Holds the owner's action camera above a small quadcopter's nose. Datum: midway between the two mounting points on the flat rim; x left, y aft, z up; mm.

- Mounting: bosses of 2.9 radius at x ±24.6, for 2 mm screws driven from above, heads 3.5 across
- Camera: 49.4 x 21.4 x 12.7, semicircular ends, edges rounded 3.6; long side across, looking forward and 23° up, centre of its back at (0, 19.9, 16.5)
- Lens 13.4 across, 14.4 to the right; button 7 across on the back, 14.4 to the left
- The camera warms in use, and goes in and out without tools.
- A tilting pod below sweeps 9.9 radius, with its camera, about (0, 3.9, -7.7).
- The two front propellers turn just below the rim in open ducts, 27.6 radius at the mouth, centred at x ±30.1, y 33.3.
- The battery's front face is at y 44.
- Up to 26 g, so 7 N in a bump; rotor shake should be damped.
- 500 a year

Gripping without a latch, and damping shake, both call for an elastic pocket, so the cradle is one TPU moulding. The mould opens along the lens.

The pocket is 0.1 mm tighter than the camera on each side. A lip reaches about 2.3 mm over the front, leaving a 44.6 x 16.6 mm opening that clears the lens. The camera goes in one end first, and the lip stretches off the mould's core in the same way. Through a 9 mm hole at the back a finger works the button or pushes the camera out. That hole lies about 16 mm above the blades of the left front propeller, so the battery must be unplugged before a finger goes there, and the owner's instructions must say so.

Walls are about 1.7 mm thick. Three vents in the upper wall, formed by a slide, let heat out. Two legs spread to the screws and arch over the pod; hollows from behind thin them. The screw holes lie 23° off the mould's square, so they are drilled afterwards. Holding 26 g in a bump needs a test.

CAD program (CadQuery, mm):

```python
"""Cradle. One elastic pocket: the camera goes in from the front, one end first, under the lip.

The origin is the middle of the cradle's back, at (0, 21.5, 15.8) from the brief's datum; x points left, y up the back, z forward along the lens.
The stand is first drawn in the aircraft's coordinates: x left, y aft, z up, with the brief's datum at (0, -63.4, 18.5).
"""

import cadquery as cq

RIM_Z = 18.5
M2_CLEAR = 2.2
HEAD_D, HEAD_H = 3.5, 1.3  # JIS B 1111 pan head, M2
NOSE_BOSS = (24.6, -63.4)
NOSE_BOSS_R = 2.9
PIVOT_Z = 10.8
GO_L, GO_W, GO_T, GO_EDGE = 49.4, 21.4, 12.7, 3.6  # Insta360 GO, 14.9 thick over its lens
BUTTON_X = 14.4
BUTTON_HOLE = 9
CRADLE_WALL, CRADLE_GRIP, CRADLE_LIP, CRADLE_LEAD = 1.7, 0.1, 2.4, 0.5  # the pocket is stretched by the grip on each side and at the lip
CRADLE_T, CRADLE_EDGE, CRADLE_BACK_EDGE = CRADLE_WALL + GO_T + 0.7, 2.4, 1.2
CRADLE_PARTING, CRADLE_DRAFT = 7.5, 1
CRADLE_Y, CRADLE_Z, CRADLE_TILT = -41.9, 34.3, 23
CRADLE_VENTS, CRADLE_VENT_W, CRADLE_VENT_FROM, CRADLE_VENT_TO, CRADLE_VENT_PITCH = 3, 4, 3.6, 12.4, 9
CRADLE_CORE, CRADLE_CORE_L, CRADLE_CORE_W = (10, -13.8), 6, 2.4  # hollows the legs from behind
CRADLE_FOOT_H, POD_ROOM_R, ARCH_W, ARCH_Z = 4.6, 10.8, 5, 22.6
STAND = [  # height, and the left half of the stand's outline there
    (RIM_Z, [(9, -56.6), (23.4, -65.8), (26.4, -61.4), (10, -48.6)]),
    (RIM_Z + CRADLE_FOOT_H - 0.2, [(9, -56.6), (23.4, -65.8), (26.4, -61.4), (10, -46.6)]),
    (RIM_Z + CRADLE_FOOT_H + 1.6, [(8, -55.8), (19.4, -60.8), (22, -56.4), (11, -45.8)]),
    (RIM_Z + 11.5, [(7, -54.4), (14.6, -55.4), (17, -50.4), (12, -43.4)]),
]
NOSE_BOSSES = [NOSE_BOSS, (-NOSE_BOSS[0], NOSE_BOSS[1])]
CRADLE_PLACE = cq.Location((0, CRADLE_Y, CRADLE_Z), (1, 0, 0), 90 - CRADLE_TILT)


def level(z):
    return cq.Workplane("XY", origin=(0, 0, z))


def cradle_vents(depth):
    return (
        cq.Workplane("XZ", origin=(0, 0, (CRADLE_VENT_FROM + CRADLE_VENT_TO) / 2))
        .rarray(CRADLE_VENT_PITCH, 1, CRADLE_VENTS, 1)
        .rect(CRADLE_VENT_W, CRADLE_VENT_TO - CRADLE_VENT_FROM)
        .extrude(-depth)
        .edges("|Y")
        .fillet(0.8)
    )


def cradle_arch():
    """The room under the stand for the tilting pod, in the aircraft's coordinates."""
    front = cq.Workplane("XZ", origin=(0, CRADLE_Y + GO_W / 2, PIVOT_Z))
    slot = front.rect(ARCH_W, 2 * (ARCH_Z - PIVOT_Z)).extrude(2 * GO_W).edges("|Y").fillet(0.6)
    pod_room = cq.Workplane(front.plane).circle(POD_ROOM_R).extrude(2 * GO_W)
    return pod_room.union(slot)


def stand_floor(z, half):
    outline = half + [(-x, y) for x, y in reversed(half)]
    floor = cq.Sketch().polygon(outline + outline[:1]).vertices().fillet(1.6)
    return floor.moved(cq.Location((0, 0, z)))


room_l, room_w = GO_L - 2 * CRADLE_GRIP, GO_W - 2 * CRADLE_GRIP
waist = (room_l + 2 * CRADLE_WALL, room_w + 2 * CRADLE_WALL)

# in the aircraft's coordinates
stand = (
    cq.Workplane("XY")
    .placeSketch(*[stand_floor(z, half) for z, half in STAND])
    .loft(ruled=True)
    .union(level(RIM_Z).pushPoints(NOSE_BOSSES).circle(NOSE_BOSS_R).extrude(CRADLE_FOOT_H))
    .cut(cradle_arch())
    .copyWorkplane(level(RIM_Z + CRADLE_FOOT_H + 3))
    .pushPoints(NOSE_BOSSES)
    .cboreHole(M2_CLEAR, HEAD_D + 0.4, HEAD_H + 3, CRADLE_FOOT_H + 3)
)

room = (
    level(CRADLE_WALL)
    .slot2D(room_l, room_w)
    .extrude(GO_T - CRADLE_GRIP)
    .faces(">Z")
    .edges()
    .fillet(GO_EDGE)
    .faces("<Z")
    .edges()
    .fillet(CRADLE_BACK_EDGE)
)

cradle = (
    level(CRADLE_PARTING)
    .slot2D(*waist)
    .extrude(CRADLE_T - CRADLE_PARTING, taper=CRADLE_DRAFT)
    .union(level(CRADLE_PARTING).slot2D(*waist).extrude(-CRADLE_PARTING, taper=CRADLE_DRAFT))
    .faces(">Z")
    .edges()
    .fillet(CRADLE_EDGE)
    .faces("<Z")
    .edges()
    .fillet(CRADLE_BACK_EDGE)
    .union(cq.Workplane(obj=stand.val().moved(CRADLE_PLACE.inverse)))
    .intersect(level(0).box(200, 200, 100, centered=(True, True, False)))
)
cradle = cradle.cut(
    level(0)
    .pushPoints([CRADLE_CORE, (-CRADLE_CORE[0], CRADLE_CORE[1])])
    .slot2D(CRADLE_CORE_L, CRADLE_CORE_W)
    .extrude(CRADLE_PARTING - 0.5, taper=CRADLE_DRAFT)
)
cradle = cradle.cut(room).cut(
    level(CRADLE_PARTING).slot2D(GO_L - 2 * CRADLE_LIP, GO_W - 2 * CRADLE_LIP).extrude(CRADLE_T)
)

# the lip's inner edge
lip_x, lip_y = GO_L / 2 - CRADLE_LIP + 0.4, GO_W / 2 - CRADLE_LIP + 0.4
cradle = cradle.edges(
    cq.selectors.BoxSelector(
        (-lip_x, -lip_y, CRADLE_T - 0.1), (lip_x, lip_y, CRADLE_T + 0.1), boundingbox=True
    )
).chamfer(CRADLE_LEAD)

# a finger works the button here, and pushes the camera out
cradle = cradle.cut(level(0).center(BUTTON_X, 0).circle(BUTTON_HOLE / 2).extrude(CRADLE_WALL))
cradle = cradle.cut(cradle_vents(room_w))

result = cradle
```
